Two rows of 2.5 mm balls carry the inner member of a server slide. One part must space both rows and keep the balls in place when that member is taken out.

- Rows at y = ±11.36 mm, z = 4.2 mm above the server's side.
- The part may cross between the rows only from z = 5.63 (the inner member's lips) to z = 6.3 (the next member's web).
- It rolls 186 mm, half the inner member's stroke. Right out, 172 N acts 190.5 mm ahead of its middle.
- With the inner member gone it runs on and parks against two stop faces. A fixed plastic guide lies there at its own level: a plate from y = -5.2 to 8.3 mm for 10 mm behind those faces, with a steel fin of the next member beside it out to y = -7.6 mm, then fingers 8.3 mm wide overall. Their barbs, 10.2 mm wide, peak 22 mm behind the faces and must hold it.
- Steps in the web behind it can be placed to suit its length.
- Greased, indoors; 120,000 a year.

Only 0.67 mm is free between lips and web, so the cage is a channel of 0.38 mm DC01 strip, stamped, folded and zinc plated. It is 180 mm long.

The load lies far ahead of the cage, so the balls work as a couple and those in the middle would do little. I put eight at each end of a row, 6 mm apart. The groups' centres are 132 mm apart, and the front group carries 172 × (190.5 + 66) / 132, about 334 N, or 42 N a ball on average.

The flanges fold down at 82° and lie 0.39 mm inside the balls' centres. Their 2.4 mm pockets are smaller than the balls, which therefore cannot drop inward when the inner member leaves.

The front end is notched round the guide. An 8.7 mm throat passes the fingers, and the 10.2 mm barbs snap through it into a wider pocket behind.

CAD program (FreeCAD, mm):

```python
"""Ball cage."""

import FreeCAD as App
import Part
from FreeCAD import Vector
from math import cos, radians, sin

THICK = 10.1  # chassis face to the back of the outer member
MEMBER_T = 1.2
BALL_D, RACE_R, BALL_Z = 2.5, 1.3, 4.2
SEAT = RACE_R - BALL_D / 2  # each race is set in by this; a slide is gauged and takes the grade of ball that runs without play
HEM_R, HEM_WRAP = 0.96, 30
OUTER_ROW = 17.25
INNER_ROW = OUTER_ROW + 2 * SEAT - 2 * (RACE_R + MEMBER_T + HEM_R) * cos(radians(HEM_WRAP))
BALL_PITCH, BALLS_AT_END = 6, 8
CAGE_END = 3
CAGE_T, CAGE_R, CAGE_TOP, CAGE_ANGLE, CAGE_SPAN, CAGE_HOLE = 0.38, 0.2, 6.25, 82, 174, 2.4
CAGE_INSET = 0.39  # the pockets lie inside the balls' centres and keep them in the race
GUIDE_X = 586
GUIDE_PLATE = 8.3
CHEEK_X = 596
FINGER_L = 12
BARB_Y = 5.1
THROAT = 8.7
SIDES = (-1, 1)


def both_sides(corners, height):
    """A prism on the whole outline from its +y half; a third number rounds that corner."""
    half = [c[:2] for c in corners]
    points = [Vector(x, y, 0) for x, y in half + [(x, -y) for x, y in reversed(half)]]
    body = Part.Face(Part.makePolygon(points + points[:1])).extrude(Vector(0, 0, height))
    for x, y, r in (c for c in corners if len(c) == 3):
        for s in SIDES:
            middle = Vector(x, s * y, height / 2)
            edge = min(body.Edges, key=lambda e: e.CenterOfMass.distanceToPoint(middle))
            body = body.makeFillet(r, [edge])
    return body


def ball_places(span):
    """Balls are bunched at the ends of a cage, where the load bears."""
    return [s * (span / 2 - i * BALL_PITCH) for s in SIDES for i in range(BALLS_AT_END)]


a, under, end = radians(CAGE_ANGLE), CAGE_TOP - CAGE_T, CAGE_SPAN / 2 + CAGE_END
inset = CAGE_INSET + CAGE_T
run = (under - CAGE_R * (1 - cos(a)) - BALL_Z + inset * cos(a)) / sin(a)
flat = INNER_ROW - (inset + CAGE_R) * sin(a) - run * cos(a)
plate = end - (CHEEK_X - GUIDE_X)
throat, wide = plate - FINGER_L, BARB_Y + 0.3


def bend(radius, angle, leg=0):
    """A point on the bend, or so far down the leg that follows it."""
    return Vector(
        -end,
        flat + radius * sin(angle) + leg * cos(angle),
        under - CAGE_R + radius * cos(angle) - leg * sin(angle),
    )


outer_r = CAGE_R + CAGE_T
inner_mid, outer_mid = Vector(-end, 0, under), Vector(-end, 0, CAGE_TOP)
profile = Part.Wire([
    Part.makeLine(inner_mid, bend(CAGE_R, 0)),
    Part.Arc(bend(CAGE_R, 0), bend(CAGE_R, a / 2), bend(CAGE_R, a)).toShape(),
    Part.makeLine(bend(CAGE_R, a), bend(CAGE_R, a, run + 2)),
    Part.makeLine(bend(CAGE_R, a, run + 2), bend(outer_r, a, run + 2)),
    Part.makeLine(bend(outer_r, a, run + 2), bend(outer_r, a)),
    Part.Arc(bend(outer_r, a), bend(outer_r, a / 2), bend(outer_r, 0)).toShape(),
    Part.makeLine(bend(outer_r, 0), outer_mid),
    Part.makeLine(outer_mid, inner_mid),
])
side = Part.Face(profile).extrude(Vector(2 * end, 0, 0))
part = side.fuse(side.mirror(Vector(0, 0, 0), Vector(0, 1, 0))).removeSplitter()

for s in SIDES:
    pockets = [
        Part.makeCylinder(CAGE_HOLE / 2, 1.2, Vector(x, s * INNER_ROW, BALL_Z), Vector(0, -s * sin(a), -cos(a)))
        for x in ball_places(CAGE_SPAN)
    ]
    part = part.cut(pockets)

# the notch clears the guide, whose barbs snap in behind the throat when the inner member is taken out
notch = both_sides(
    [(end, GUIDE_PLATE + 0.3), (plate - 0.3, GUIDE_PLATE + 0.3, 1), (plate - 0.3, wide, 1), (throat + 2.5, wide, 0.4),
     (throat + 2.5, THROAT / 2, 0.3), (throat + 0.6, THROAT / 2, 0.3), (throat + 0.6, wide, 0.4), (throat - 3.5, wide, 1)],
    THICK,
)

result = part.cut(notch)
Part.show(result)
```
